This part closes the top of a robot's round base, under an open slot through which a lidar looks out. It keeps dust and spills off the electronics, yet leaves a way to them.

Datum: the robot's axis at the shell's top face.
- The shell is ABS. Its top is flat from 253 to 262 mm radius, then rounds off to 268.
- Four posts, 20 mm thick, pass at 240 mm radius: straight ahead, 53 degrees to each side, and straight behind.
- The cable grommet, 161 mm behind, suits a 30 mm hole in a 3 mm panel.
- Two boards must lift out: together from x -130 to 129 mm, and from 61 mm ahead to 43 behind. So must a battery of 210 x 70 mm, centred 80 mm behind.
- A hatch will cover that way out on a seal 14 mm wide. Its eight pillars end at the datum level, at x ±70 with y 69 ahead and 133 behind, and at x ±139 with y 20 ahead and 84 behind.
- The lidar ends 5 mm above the datum.

500 a year.

Everything here lies in one plane, so a flat disc is enough: black ABS sheet, cut on a CNC router, with no tool to pay for. A laser would melt the edges and give off toxic fumes. ABS also bonds well to the ABS shell.

The thickness is 3 mm. The grommet asks for that, and it leaves 2 mm under the lidar. The disc's radius is 266 mm, so it rests on the whole 9 mm flat ring of the shell and stays inside the shell's outline.

The opening is 264 x 188 mm, centred 32 mm behind the axis. It clears the boards by at least 1 mm at the front and 2 mm at the sides, and the battery passes behind them. Its corners have a 5 mm radius.

Eight 4.5 mm holes sit over the pillars, in the middle of the seal's 14 mm band, so the hatch's screws also clamp the disc down on the pillars. The posts pass through 21 mm holes, with 0.5 mm around each. Left open, these four gaps would let a spill run down the posts into the base. So once the disc is in place, each post gets a bead of neutral-cure silicone around it, about 4 mm wide. The beads must be cut before the shell and its disc can lift off again.

CAD program (CadQuery, mm):

```python
"""Slot floor."""

import math
import cadquery as cq

FLOOR_R, FLOOR_T = 266, 3
SERVICE_W, SERVICE_L, SERVICE_Y, SERVICE_R = 264, 188, 32, 5  # opening in the slot floor, over boards and battery
SEAL_W = 14
HATCH_PILLARS = [(side * x, SERVICE_Y + y) for side in (-1, 1) for end in (-1, 1) for x, y in (
    (70, end * (SERVICE_L + SEAL_W) / 2), ((SERVICE_W + SEAL_W) / 2, end * 52))]
CLEAR = {3: 3.4, 4: 4.5, 5: 5.5, 6: 6.6, 8: 9}  # ISO 273 clearance holes
POST_D = 20
POST_CIRCLE_R = 240
POST_ANGLES = (-53, 0, 53, 180)
LOOM_Y = 161
LOOM_HOLE = 30


def sin(degrees):
    return math.sin(math.radians(degrees))


def cos(degrees):
    return math.cos(math.radians(degrees))


def around(radius, angle):
    """The point at an angle from straight ahead."""
    return radius * sin(angle), -radius * cos(angle)


POSTS = [around(POST_CIRCLE_R, angle) for angle in POST_ANGLES]

service_opening = (
    cq.Workplane("XY", origin=(0, SERVICE_Y, 0))
    .rect(SERVICE_W, SERVICE_L)
    .extrude(FLOOR_T)
    .edges("|Z")
    .fillet(SERVICE_R)
)

floor = (
    cq.Workplane("XY")
    .circle(FLOOR_R)
    .extrude(FLOOR_T)
    .pushPoints(POSTS)
    .circle((POST_D + 1) / 2)  # a bead of silicone round each post seals the gap
    .cutThruAll()
    .pushPoints([(0, LOOM_Y)])
    .circle(LOOM_HOLE / 2)
    .cutThruAll()
    .pushPoints(HATCH_PILLARS)
    .circle(CLEAR[4] / 2)
    .cutThruAll()
    .cut(service_opening)
)

result = floor
```
